Two of these tie the side walls of a wafer frame cassette together at the foot, and so set the distance between its slots. Heights are from the table it stands on.

Each wall has a long housing, 6.4 mm high and centred at 6.5 mm; the housing floors are 264.8 mm apart. At each end two M3 screws come through the wall, 8 mm apart on a level line at height 6.5, and reach 7.6 mm past the housing floor. The lowest frame passes at 12.5 mm, and the bar must touch neither it nor the table. The bar carries no frames, but it must keep the walls square and must not turn on its screws. Rinsed with water, wiped with isopropanol. 4,000 a year.

Plain flat bar is enough: 16 × 6 mm 6063-T6, sawn, then milled to 264.8 mm, because this length sets the slot width. It is drilled and tapped in a jig and anodised.

At 6 mm high it enters the 6.4 mm housing and stays 3.5 mm above the table and 3 mm below the lowest frame. The 16 mm width leaves 2.5 mm of metal outside each M3 thread. Two screws at each end, with the square end face tight against the housing floor, keep the bar from turning and the walls square.

Threads are 9 mm deep for the 7.6 mm of screw, so the screws never bottom. The long edges are rounded 0.5 mm.

The model, in build123d:

```python
"""Lower bar. The origin is the bar's centre, 6.5 mm above the table."""

from build123d import *

WIDTH = 288
EDGE_R = 0.5  # corners of the extrusions
GROOVE_DEEP = 7.6
WEB = 5
SIDE_T = GROOVE_DEEP + WEB
SPAN = WIDTH - 2 * SIDE_T
CORE_D = {3: 2.5, 4: 3.3}
RUN_OUT = {3: 1.5, 4: 2.5}  # drilled beyond the thread
BAR_THREAD = 9
BAR_W = 16
BAR_T = 6
HOUSING_DEEP = 1
BAR_L = SPAN + 2 * HOUSING_DEEP
BAR_SCREW_PITCH = 8


def tapped_holes(size, depth):
    """Blind threads at the current locations."""
    CounterBoreHole(CORE_D[size] / 2, size / 2, depth, depth + RUN_OUT[size])


with BuildPart() as bar:
    Box(BAR_L, BAR_W, BAR_T)
    fillet(bar.edges().filter_by(Axis.X), EDGE_R)
    with Locations([Pos(X=s * BAR_L / 2) * Rot(Y=s * 90) for s in (-1, 1)]), GridLocations(0, BAR_SCREW_PITCH, 1, 2):
        tapped_holes(3, BAR_THREAD)

result = bar.part
```
